The outer end of a drone's arm tube is open, and cables run inside it. Design the piece that closes it against rain and dust and softens knocks when the arm is handled. The tube is 45 mm outside and 42.6 mm inside, cut square and flush with the housing round it. A lamp on that housing comes down to 26.5 mm above the tube's axis. The piece must stay in through vibration but come out by hand for a look at the wiring. Count on 300 a year.

A soft plug does the sealing, the cushioning and the holding at once, so I mould it in TPU. Its hollow spigot goes 12 mm into the tube. It is 43.2 mm across, 0.6 mm over the bore, and a small barb adds another 0.3 mm, so it grips without glue and still pulls out. The tip is tapered to start easily.

Outside is a hollow dome 52 mm across and 17 mm high. Its edge covers the cut end of the tube and passes 0.5 mm under the lamp. The wall is 3 mm at the crown, so the dome gives under a knock. The mould parts under the flange, and the rubbery material lets the barb come off its steel without slides.

The part in CadQuery (millimetres):

```python
"""Pod cap. Soft dome that plugs the tube's end with a barbed spigot."""

import math

import cadquery as cq

TUBE_D, TUBE_WALL = 45, 1.2
CAP_D, CAP_HEIGHT, CAP_SPIGOT, CAP_WALL = 52, 17, 12, 2.5
CAP_PLUG_D, CAP_BARB = TUBE_D - 2 * TUBE_WALL + 0.6, 0.25


def dome_mid(top, x, z):
    """Middle of the arc that leaves (0, top) level and ends at (x, z)."""
    rise = top - z
    radius = (x**2 + rise**2) / (2 * rise)
    angle = math.atan2(rise, x)
    return radius * math.sin(angle), top - radius * (1 - math.cos(angle))


r, plug = CAP_D / 2, CAP_PLUG_D / 2
inner_top = CAP_HEIGHT - CAP_WALL - 0.5
inner_r = plug - CAP_WALL - 0.6

result = (
    cq.Workplane("XZ")
    .moveTo(inner_r, 2)
    .lineTo(plug - CAP_WALL - 0.2, -CAP_SPIGOT)
    .lineTo(plug - 1, -CAP_SPIGOT)
    .lineTo(plug - 0.2, 2 - CAP_SPIGOT)
    .lineTo(plug + CAP_BARB - 0.1, -6)
    .lineTo(plug - 0.1, -5.5)
    .lineTo(plug, 0)
    .lineTo(r, 0)
    .lineTo(r, 2)
    .threePointArc(dome_mid(CAP_HEIGHT, r, 2), (0, CAP_HEIGHT))
    .lineTo(0, inner_top)
    .threePointArc(dome_mid(inner_top, inner_r, 2), (inner_r, 2))
    .close()
    .revolve(360, (0, 0), (0, 1))
)
```
